- The visible sliding rod of an electric cylinder: it carries thrust from the carriage inside to the tool outside.
- Datum: its front face.
- Front: a screwed-in end piece with an M24 × 1 male thread 7.5 mm long, behind a centring disc of 26 mm, 1 thick.
- Rear: the carriage's face lies at 222.5 mm; behind it is an M28 × 1 female thread, 9.4 deep, then a 28.3 mm run-out groove that ends 11 mm deep. The ball nut's body, 23.98 mm, starts at 221.5 mm and can centre the rod.
- Outside: a 30.00 mm bronze bush, 12 long, and a rubber wiper.
- Inside: a 12 mm screw whose end carries a 22.6 mm bush.
- Load: 1,130 N push and pull, plus a 3 kg tool on the end with the rod 204 mm out.
- Dry dust, 5 to 40 °C, bare to the air. 1,000 a year.

The outside is a running face in open air, so I choose 304 stainless, which has no plating to wear through. Ground 30 mm tube already has nearly the right size: only the ends are turned, then the outside is sized centreless to 29.95 mm and polished.

The 23 mm bore clears the screw's bush by 0.2 mm all round. At the front a 26.05 mm recess centres the end piece ahead of its thread. At the rear the rod steps down to M28 × 1 over 10 mm, and its shoulder bears on the carriage. A thread centres poorly, so a 24 mm pocket, 12 deep, slips over the nut's body with 0.02 mm of play.

The weakest section is the thread's run-out groove, 26.6 mm outside over that pocket. It has 103 mm², so 1,130 N gives 11 MPa; the tool's bending adds no more than that. A 0.5 mm chamfer leads the front through the wiper.

CAD program (CadQuery, mm):

```python
"""Rod tube."""

import cadquery as cq

STROKE = 200  # between the switching points
OVERRUN = 2  # from each switching point to its buffer
TRAVEL = STROKE + 2 * OVERRUN
EDGE = 0.3  # edge break and lead-in
LEAD_IN = 0.5  # of the rear thread, and of the front edge that enters the wiper
RELIEF_W = 1.6  # run-out groove of a fine thread
RELIEF_OUT = 1.4  # below a male thread's diameter
RELIEF_IN = 0.3  # above a female thread's diameter
BOSS_H = 2
LIP_T = 1
WIPER_W = 2.5
BUSH_L = 12
BUSH_Z = LIP_T + WIPER_W - BOSS_H
FRONT_BUFFER_T = 3
ROD = 30
ROD_D = ROD - 0.05
ROD_BORE = 23
ROD_L = BOSS_H + BUSH_Z + BUSH_L + FRONT_BUFFER_T + TRAVEL  # to the shoulder
ROD_THREAD = 28
ROD_THREAD_L = 10
ROD_POCKET_L = 12  # this pocket centres the rod on the ball nut's body
TIP_THREAD = 24
TIP_TAP_L = 9
TIP_SEAT_D = 26
TIP_SEAT_T = 1
TIP_SEAT_BORE = TIP_SEAT_D + 0.05
NUT_D = 24


def round_steps(*steps):
    """Cylinders stacked up from z = 0, each a (diameter, top z)."""
    body = cq.Workplane("XY")
    z0 = 0
    for d, z1 in steps:
        if z0 > 0:
            body = body.faces(">Z").workplane()
        body = body.circle(d / 2).extrude(z1 - z0)
        z0 = z1
    return body


end = ROD_L + ROD_THREAD_L
rod = round_steps(
    (ROD_D, ROD_L),
    (ROD_THREAD - RELIEF_OUT, ROD_L + RELIEF_W),
    (ROD_THREAD, end),
)
bore = round_steps(
    (TIP_SEAT_BORE, TIP_SEAT_T),
    (TIP_THREAD, TIP_TAP_L),
    (TIP_THREAD + RELIEF_IN, TIP_TAP_L + RELIEF_W),
    (ROD_BORE, end - ROD_POCKET_L),
    (NUT_D, end),
)
rod = rod.cut(bore)

outer_rim = cq.selectors.RadiusNthSelector(-1)
inner_rim = cq.selectors.RadiusNthSelector(0)
rod = rod.faces("<Z").edges(outer_rim).chamfer(LEAD_IN)
rod = rod.faces(">Z").edges(outer_rim).chamfer(LEAD_IN)
rod = rod.faces(">Z").edges(inner_rim).chamfer(EDGE)

result = rod
```
